- Job: carries a hydraulic actuator's pump, valves and oil; joins cylinder to motor.
- Frame: x from cylinder's front, y from rod's axis, z from rod–motor plane; mm.
- Cylinder at y 31: M6 at x 68/195, z ±32; 4 mm dowels at x 105/180, z 0; ports (203, 13), (69.5, −16.5).
- Motor at x 217, y 73: spigot 60, M5 at ±30.
- Pump, 44 across, 28 long (y, z): ports (66.2, ±7), M4 (70.5, ±14), 3 mm dowels (65, 13.5), (83, −7).
- Valves: 12 mm pilot piston between two checks (15 mm seats, M20 × 1.5 caps); 5 mm shuttle balls; two 12 mm relief cartridges; release cartridge stepped 19/18/17, M14 × 1; 5 × 16 mm flow regulator pressed into the rod-side port; tank relief in a 5/16-24 port underneath, at x 150, y 73.
- Tank: a sprung 60 mm ring piston slides in it and shuts in the oil.
- Side block at y 117: M5 at x 82, z 0/21; ports (69.5, 14), (90.5, 16.5).
- Front bracket at x 58: M5 at y 47/81, z 9.
- 210 bar in cylinder lines, 2 bar in the tank.
- 300 a year.

Crossing oil ways at 210 bar need sound metal, so the block is milled from 6061-T6 billet and anodised; a casting's pores could join two ways. It measures 159 × 86 × 88 mm.

The tank is a 60 mm bore, 82 deep, from the rear on the motor's axis. The pump sits on its floor, and its dowel holes are reamed in the same set-up, which puts pump and motor in line. The tank keeps about 12 mm of wall toward the cylinder, nearly 5 behind a dowel hole and about 4 beside a 7 mm oil way. At that way's rear plug the recess for the head leaves only 1.8, and 0.8 at the tank's chamfered mouth; neither side holds oil there.

The checks face one another in a vertical bore, so one pilot piston serves both. That piston seals by fit alone, so its 12 mm bore is honed last, to H5.

Ways are straight drillings of 2.5 to 8 mm; plugs or expanders shut their idle mouths. The release cavity steps down inward, so no ring rubs over a cross hole going in. Two pockets underneath, one of them stepped, take out idle metal.

The model, in CadQuery:

```python
"""Main block."""

import math
import cadquery as cq


class Cut:
    def __init__(self, tool, d, depth, pitch=0, length=0):
        self.tool, self.d, self.depth, self.pitch, self.length = tool, d, depth, pitch, length


class Holes:
    def __init__(self, spots, way, cuts):
        self.spots, self.way, self.cuts = spots, way, cuts  # mouths, the way into the metal, and the cuts from the mouth


PX, NX, PY, NY, PZ, NZ = (1, 0, 0), (-1, 0, 0), (0, 1, 0), (0, -1, 0), (0, 0, 1), (0, 0, -1)
DRILL_POINT, LEAD_ANGLE, SEAT_ANGLE = 118, 30, 12
COARSE = {3: 0.5, 4: 0.7, 5: 0.8, 6: 1, 8: 1.25, 12: 1.75, 14: 2}


def tapped(d, depth, pitch=None, drilled=None):
    pitch = pitch or COARSE[d]
    return [Cut("drill", round(d - pitch + 0.001, 1), drilled or depth + 2 * pitch), Cut("tap", d, depth, pitch)]


def reamed(d, depth):
    return [Cut("drill", round(d - 0.2, 1), depth + 1), Cut("ream", d, depth), Cut("sink", round(d) + 0.6, 0)]


def bored(d, depth, lead=0.5):
    return [Cut("bore", d, depth), Cut("sink", round(d) + 2 * lead, 0)]


def drilled(d, depth):
    return [Cut("drill", d, depth)]


def square(half_x, half_y, z, centre=0):
    return [(centre + i * half_x, j * half_y, z) for i in (-1, 1) for j in (-1, 1)]


MOTOR_Y = 73
RING_DEPTH = 1.15
PASSAGE = 4  # oil ways
GALLERY = 7  # long oil ways
PORT_RING = 8.5  # recess for a 5.5 x 1.5 O-ring round a port


class Plug:
    """SAE J514 hollow hexagon plugs in SAE J1926-1 ports"""

    def __init__(self, size, thread, pitch, shank, neck, head, key, ring, recess, seat, seat_l, tap_drill, tapped):
        self.size, self.thread, self.pitch = size, thread, pitch
        self.shank, self.neck, self.head, self.key, self.ring = shank, neck, head, key, ring
        self.recess, self.seat, self.seat_l, self.tap_drill, self.tapped = recess, seat, seat_l, tap_drill, tapped


SMALL_PLUG = Plug("-2, 5/16-24", 7.94, 1.058, 7.5, 6.35, 11.1, 3.18, (6.07, 1.63), 11.5, 9.1, 1.9, 7, 10)
LARGE_PLUG = Plug("-6, 9/16-18", 14.29, 1.411, 9.9, 12.24, 17.5, 6.35, (11.89, 1.98), 18, 15.7, 2.5, 12.9, 12.7)
PLUG_HEAD = 2.8  # the heads lie flush
EXPANDER_D, EXPANDER_L = 5, 4
REGULATOR_D = 5
REGULATOR_L = 16


def plugged(depth=15, plug=SMALL_PLUG):
    return [Cut("flat", plug.recess, PLUG_HEAD), Cut("seat", plug.seat, PLUG_HEAD, length=plug.seat_l), Cut("drill", plug.tap_drill, depth),
            Cut("tap", plug.thread, PLUG_HEAD + plug.tapped, plug.pitch)]


def regulator_seat(depth, mouth=0):
    return [*reamed(REGULATOR_D - 0.02, depth)[:2], Cut("sink", REGULATOR_D + 0.6, mouth)]


def port(depth):
    return [Cut("flat", PORT_RING, RING_DEPTH), Cut("drill", PASSAGE, depth)]


def stopped(depth):
    return [Cut("drill", EXPANDER_D, EXPANDER_L), Cut("drill", PASSAGE, depth)]


HARD_COAT = 0.04  # running bores are cut larger by this hard anodise, half of which grows outward
KEEL_Y = 31
FOOT_X, FOOT_Z = (68, 195), 32  # the four M6 screws
LOAD_Z = 16.5  # piston-side drillings lie this far above the axes, rod-side ones below
PISTON_PORT, ROD_PORT = (203, 13), (69.5, -LOAD_Z)  # x and height where block and keel meet
DOWEL_X = (105, 180)
BLOCK_X0, BLOCK_X1, BLOCK_Y1, BLOCK_H = 58, 217, 117, 88
STEP_Y, STEP_H = 62, 3
POCKET_R = 6.5
BLOCK_POCKETS = [(63, 130, 85, 112, 18), (63, 110, 85, 112, 38), (109, 130, 36, 54, 46)]  # x, y and depth of the lightening underneath
CHECK_X = 90.5
CHECK_Y = 66
CAP_RECESS = 30
CAP_HEAD = 6
SHUTTLE_X, RISER_X, SMALL_Y = 111.5, ROD_PORT[0], 69
RELEASE_Y, RELEASE_Z = 93, 22
TANK_D, TANK_FLOOR = 60, 135  # the reservoir
SPILL_X = 150  # its own relief spills at 2 bar, before the shaft's seal is harmed
PISTON_GALLERY = (39, 16)
PUMP_PORT_Z, RELIEF_X, RELIEF_FLOOR, RELIEF_BORE, RELIEF_NOSE = 7, 120, 74, 12, 10
LOAD_Y, RELIEF_DRAIN = 60, (91, -15)  # the upper relief drains into the release valve's way
CHECK_BORE, CHECK_STEP, SEAT_BORE, CHECK_FLOOR, CAP_THREAD, PILOT_D = 16, 14, 15, 9, 20, 12
RELEASE_BORES = [(19, 18), (18, 37), (17, 44.5)]  # stepped, so that no ring rubs over a cross hole
SHUTTLE_BALL = 5
SHUTTLE_SEAT = 3.5
SHUTTLE_SEAT_Z = 3.2
SHUTTLE_FEED = 2.5  # no wider than the shuttle's pin, which passes over it
MOTOR_SCREW = 30
BRACKET_SCREWS, BRACKET_SCREW_Z = (47, 81), 9
SIDE_SCREW_X, SIDE_SCREW_Z = 82, (0, 21)
FILL_Z = 14  # height of the rod side's port to the side block
MODULE = 0.8
TEETH = 17
GEAR_PITCH = MODULE * TEETH
PUMP_MOUNTS = [(-2.5, s * 14) for s in (1, -1)]  # from the motor's axis, clear of the reliefs' bores
PUMP_DOWELS = [(-8, 13.5), (10, -7)]
DOWEL_IN = 5
TOP = BLOCK_H / 2
POINT = math.tan(math.radians(90 - DRILL_POINT / 2))  # height of a drill's point for each mm of radius
CAP_TAPPED, CAP_DRILLED = 15.6, 17.9
CHECK_CAVITY = [Cut("flat", CAP_RECESS, CAP_HEAD), Cut("flat", CAP_THREAD - 1.5, CAP_DRILLED), Cut("tap", CAP_THREAD, CAP_TAPPED, 1.5),
                Cut("bore", CHECK_BORE, TOP - CHECK_STEP), Cut("bore", SEAT_BORE, TOP - CHECK_FLOOR), Cut("lead", CAP_THREAD + 0.4, CAP_HEAD),
                Cut("lead", CHECK_BORE + 1.4, CAP_DRILLED), Cut("lead", CHECK_BORE - 0.2, TOP - CHECK_STEP), Cut("lead", PILOT_D + 0.6, TOP - CHECK_FLOOR)]
RELEASE_CAVITY = [*(Cut("bore", *step) for step in RELEASE_BORES), Cut("sink", RELEASE_BORES[0][0] + 1.4, 0), *(Cut("sink", d - 0.2, depth) for d, depth in RELEASE_BORES[:2]),
                  *tapped(14, 55.5, 1, 57.5), Cut("drill", GALLERY, TANK_FLOOR - BLOCK_X0 + 1)]
RELIEF_CAVITY = [*plugged(18, LARGE_PLUG), *reamed(RELIEF_BORE, 35.5)[:2], Cut("bore", RELIEF_NOSE, BLOCK_Y1 - RELIEF_FLOOR), Cut("drill", 5, BLOCK_Y1 - LOAD_Y)]
SHUTTLE_CAVITY = [*plugged(), Cut("drill", SHUTTLE_BALL + 1, TOP - SHUTTLE_SEAT_Z - POINT * (SHUTTLE_BALL + 1 - SHUTTLE_SEAT) / 2), Cut("drill", SHUTTLE_SEAT, TOP)]
BLOCK_HOLES = {
    "upper check": Holes([(CHECK_X, CHECK_Y, TOP)], NZ, CHECK_CAVITY),
    "lower check": Holes([(CHECK_X, CHECK_Y, -TOP)], PZ, CHECK_CAVITY),
    "pilot bore": Holes([(CHECK_X, CHECK_Y, -TOP)], PZ, reamed(PILOT_D, TOP + CHECK_FLOOR + 1)[:2]),
    "upper shuttle": Holes([(SHUTTLE_X, SMALL_Y, TOP)], NZ, SHUTTLE_CAVITY),
    "lower shuttle": Holes([(SHUTTLE_X, SMALL_Y, -TOP)], PZ, SHUTTLE_CAVITY),
    "rod-side riser": Holes([(RISER_X, SMALL_Y, TOP)], NZ, plugged() + drilled(6, TOP + LOAD_Z + 1.5)),
    "release cavity": Holes([(BLOCK_X0, RELEASE_Y, RELEASE_Z)], PX, RELEASE_CAVITY),
    "piston-side gallery, front": Holes([(BLOCK_X0, *PISTON_GALLERY)], PX, plugged(81)),
    "piston-side gallery, rear": Holes([(BLOCK_X1, *PISTON_GALLERY)], NX, plugged(81)),
    "load lines": Holes([(BLOCK_X0, LOAD_Y, s * LOAD_Z) for s in (1, -1)], PX, plugged() + drilled(5.5, RELIEF_X + 1 - BLOCK_X0)),
    "bracket screws": Holes([(BLOCK_X0, y, BRACKET_SCREW_Z) for y in BRACKET_SCREWS], PX, tapped(5, 8.3, drilled=9.6)),
    "reservoir": Holes([(BLOCK_X1, MOTOR_Y, 0)], NX, bored(TANK_D + HARD_COAT, BLOCK_X1 - TANK_FLOOR, 1)),
    "reservoir relief": Holes([(SPILL_X, MOTOR_Y, -TOP)], PZ, plugged()),
    "motor screws": Holes([(BLOCK_X1, y, z) for y, z, _ in square(MOTOR_SCREW, MOTOR_SCREW, 0, MOTOR_Y)], NX, tapped(5, 11.5)),
    "pump galleries": Holes([(TANK_FLOOR, MOTOR_Y - GEAR_PITCH / 2, s * PUMP_PORT_Z) for s in (1, -1)], NX, drilled(4.2, 41)),
    "shuttle feed": Holes([(TANK_FLOOR, SMALL_Y, 0)], NX, drilled(SHUTTLE_FEED, TANK_FLOOR - SHUTTLE_X)),
    "pump screws": Holes([(TANK_FLOOR, MOTOR_Y + y, z) for y, z in PUMP_MOUNTS], NX, tapped(4, 8.2)),
    "pump dowels": Holes([(TANK_FLOOR, MOTOR_Y + y, z) for y, z in PUMP_DOWELS], NX, reamed(3.01, DOWEL_IN + 0.5)),
    "relief drain": Holes([(TANK_FLOOR, *RELIEF_DRAIN)], NX, drilled(8, 14)),
    "sensor ports": Holes([(RISER_X, BLOCK_Y1, FILL_Z), (CHECK_X, BLOCK_Y1, LOAD_Z)], NY, port(46)),
    "side block screws": Holes([(SIDE_SCREW_X, BLOCK_Y1, z) for z in SIDE_SCREW_Z], NY, tapped(5, 9.3)),
    "relief cavities": Holes([(RELIEF_X, BLOCK_Y1, s * LOAD_Z) for s in (1, -1)], NY, RELIEF_CAVITY),
    "foot screws": Holes([(x, KEEL_Y, s * FOOT_Z) for x in FOOT_X for s in (1, -1)], PY, tapped(6, 12)),
    "piston-side port": Holes([(PISTON_PORT[0], KEEL_Y, PISTON_PORT[1])], PY, port(PISTON_GALLERY[0] - KEEL_Y)),
    "rod-side port": Holes([(ROD_PORT[0], KEEL_Y, ROD_PORT[1])], PY, port(SMALL_Y - KEEL_Y) + regulator_seat(REGULATOR_L, RING_DEPTH)),
    "piston-side link": Holes([(CHECK_X, KEEL_Y, LOAD_Z)], PY, stopped(29)),
    "dowels": Holes([(x, KEEL_Y, 0) for x in DOWEL_X], PY, reamed(3.98, 5)),
}


def spun(points):
    """A solid of revolution about z from (diameter, z) points."""
    return cq.Workplane("XZ").polyline([(d / 2, z) for d, z in points]).close().revolve(360, (0, 0, 0), (0, 1, 0)).val()


def cutter(cut):
    if cut.tool == "sink":
        return spun([(0, cut.depth), (cut.d, cut.depth), (0, cut.depth + cut.d / 2)] if cut.d < 10 else
                    [(0, cut.depth), (cut.d, cut.depth), (cut.d - 4, cut.depth + 2), (0, cut.depth + 2)])
    if cut.tool == "lead":
        end = cut.depth + 1.5 / math.tan(math.radians(LEAD_ANGLE))
        return spun([(0, cut.depth), (cut.d, cut.depth), (cut.d - 3, end), (0, end)])
    if cut.tool == "seat":
        knee, end = cut.d - 2 * cut.length * math.tan(math.radians(SEAT_ANGLE)), cut.depth + cut.length
        return spun([(0, cut.depth), (cut.d, cut.depth), (knee, end), (knee - 3, end + 1.5), (0, end + 1.5)])
    tip = POINT * cut.d / 2 if cut.tool == "drill" else 0
    return spun([(0, 0), (cut.d, 0), (cut.d, cut.depth), (0, cut.depth + tip)])


def sink_holes(body, table):
    """Cuts every hole of a table out of the body."""
    for holes in table.values():
        first, *more = [cutter(cut) for cut in holes.cuts]
        tool = first.fuse(*more).clean() if more else first
        places = [cq.Location(cq.Plane(origin=spot, normal=holes.way)) for spot in holes.spots]
        body = body.cut(cq.Workplane("XY").newObject([tool.moved(place) for place in places]))
    return body


def slab(x0, x1, y0, y1, z0, z1):
    return cq.Workplane("XY", origin=(x0, y0, z0)).box(x1 - x0, y1 - y0, z1 - z0, centered=False)


def pocket(x0, x1, y0, y1, depth):
    return slab(x0, x1, y0, y1, -TOP, -TOP + depth).edges("|Z").fillet(POCKET_R)


block = slab(BLOCK_X0, BLOCK_X1, KEEL_Y, BLOCK_Y1, -TOP, TOP)
for z in (TOP - STEP_H, -TOP):
    block = block.cut(slab(BLOCK_X0, BLOCK_X1, KEEL_Y, STEP_Y, z, z + STEP_H))
for size in BLOCK_POCKETS:
    block = block.cut(pocket(*size))

result = sink_holes(block, BLOCK_HOLES)
```
